This plate brings 46 A into the top of an electrolyser's cell pack. Datum: stack axis, x right, y back, mm.

Below it lies the first cell, 85 square, whose metal flow field touches it over the middle 49 × 53. Above it lies 0.5 of insulating film, then an earthed plate, also 85 square. For surface insulation, stay at least 0.8 inside that square except at the cable terminal.

The cable has an M6 ring lug, centred at (−14, 53). A hand may push there with 150 N downwards. Sleeves of 7 pass at (±35.5, ±14), (±14, ±35.5) and (±33.5, ±33.5).

Hot water and oxygen pass through at (±34.5, 0), and hydrogen at 25 bar at (0, −34.5). O-rings of 6 bore seal on the top face at all three; one of 4 bore seals underneath at the hydrogen. Also underneath, the cell's own seal runs round the flow field and both water holes, out to x = ±40.6. 75 °C; 200 a year.

The plate is the positive pole in hot water and oxygen, so I use titanium grade 2. Sputtered gold keeps a resistive oxide from forming at the contact. It is laser cut, and tumbled so that no burr pierces the insulating film.

At 1.5 mm thick, a square of sheet has 0.56 µΩm / 1.5 mm = 0.37 mΩ, so 46 A loses 0.8 W in it.

The lug widens at 45° from an R7 tip round a 6.4 mm hole, and is about 41 mm wide at the pack's edge. The hand's load gives 150 × 10.5 / (41 × 1.5² / 6) = 102 MPa there, against a yield of about 275. R5 blends ease the corners.

The rest is 83 mm square, 1 mm inside the end plate's edge. That still covers the cell's seal, with 0.9 mm to spare. The water holes are 5 mm, within the rings' 6 mm bore. The hydrogen hole is 3.5 mm, within the 4 mm bore of the ring beneath.

The part in CadQuery (millimetres):

```python
"""Anode terminal plate. The positive pole, so that what leaks through the water makes the wetted end plate a cathode, which sheds no iron."""

from math import cos, radians, sin, sqrt
import cadquery as cq

SIDE = 85
CORNER_R = 4  # of the end plate above; this plate's are smaller by the setback
ROD_OUT, ROD_ASIDE = 35.5, 14  # two along each side
ROD_CORNER = 33.5  # two on each diagonal
SLEEVE_HOLE = 7.4
WATER_IN, WATER_OUT, HYDROGEN = 0, 180, 270
WATER = (WATER_IN, WATER_OUT)
WAY_OUT = 34.5
GAS_WAY_D = 3.5
TERMINAL_T = 1.5  # carries 46 A from its lug with a loss of about 0.8 W
TOP_SETBACK = 1
LUG_OUT, LUG_ASIDE, LUG_R, LUG_BLEND = 53, 14, 7, 5  # at the back, left of the axis; flanks at 45 degrees: 102 MPa under a hand's 150 N
LUG_HOLE = 6.4  # lug M6
PASSAGE_D = 5  # water holes
QUARTERS = (0, 90, 180, 270)


def around(angles, out, aside=0):
    """Points at these angles about the stack's axis."""
    return [
        (out * cos(a) - aside * sin(a), out * sin(a) + aside * cos(a))
        for a in map(radians, angles)
    ]


RODS = [*around(QUARTERS, ROD_OUT, -ROD_ASIDE), *around(QUARTERS, ROD_OUT, ROD_ASIDE), *around(QUARTERS, ROD_CORNER, ROD_CORNER)]
WATER_WAYS, GAS_WAY = around(WATER, WAY_OUT), around([HYDROGEN], WAY_OUT)

# Set back from the end plates' edges, with a flared lug behind.
lug_x = -LUG_ASIDE
edge = SIDE / 2 - TOP_SETBACK
rise = LUG_OUT + LUG_R * sqrt(2) - edge

lug = (
    cq.Workplane("XY")
    .polyline([(lug_x - rise, edge), (lug_x + rise, edge), (lug_x, edge + rise)])
    .close()
    .extrude(TERMINAL_T)
)

plate = (
    cq.Workplane("XY")
    .rect(2 * edge, 2 * edge)
    .extrude(TERMINAL_T)
    .edges("|Z")
    .fillet(CORNER_R - TOP_SETBACK)
    .union(lug)
)
plate = (
    plate.edges("|Z")
    .edges(cq.selectors.BoxSelector(
        (lug_x - rise - 0.1, edge - 0.1, -0.1),
        (lug_x + rise + 0.1, edge + 0.1, TERMINAL_T + 0.1),
    ))
    .fillet(LUG_BLEND)
)
plate = plate.edges("|Z").edges(">Y").fillet(LUG_R)

plate = (
    plate.faces(">Z").workplane(origin=(0, 0, 0))
    .pushPoints(RODS).hole(SLEEVE_HOLE)
    .faces(">Z").workplane(origin=(0, 0, 0))
    .pushPoints([(lug_x, LUG_OUT)]).hole(LUG_HOLE)
    .faces(">Z").workplane(origin=(0, 0, 0))
    .pushPoints(WATER_WAYS).hole(PASSAGE_D)
    .faces(">Z").workplane(origin=(0, 0, 0))
    .pushPoints(GAS_WAY).hole(GAS_WAY_D)
)

result = plate
```
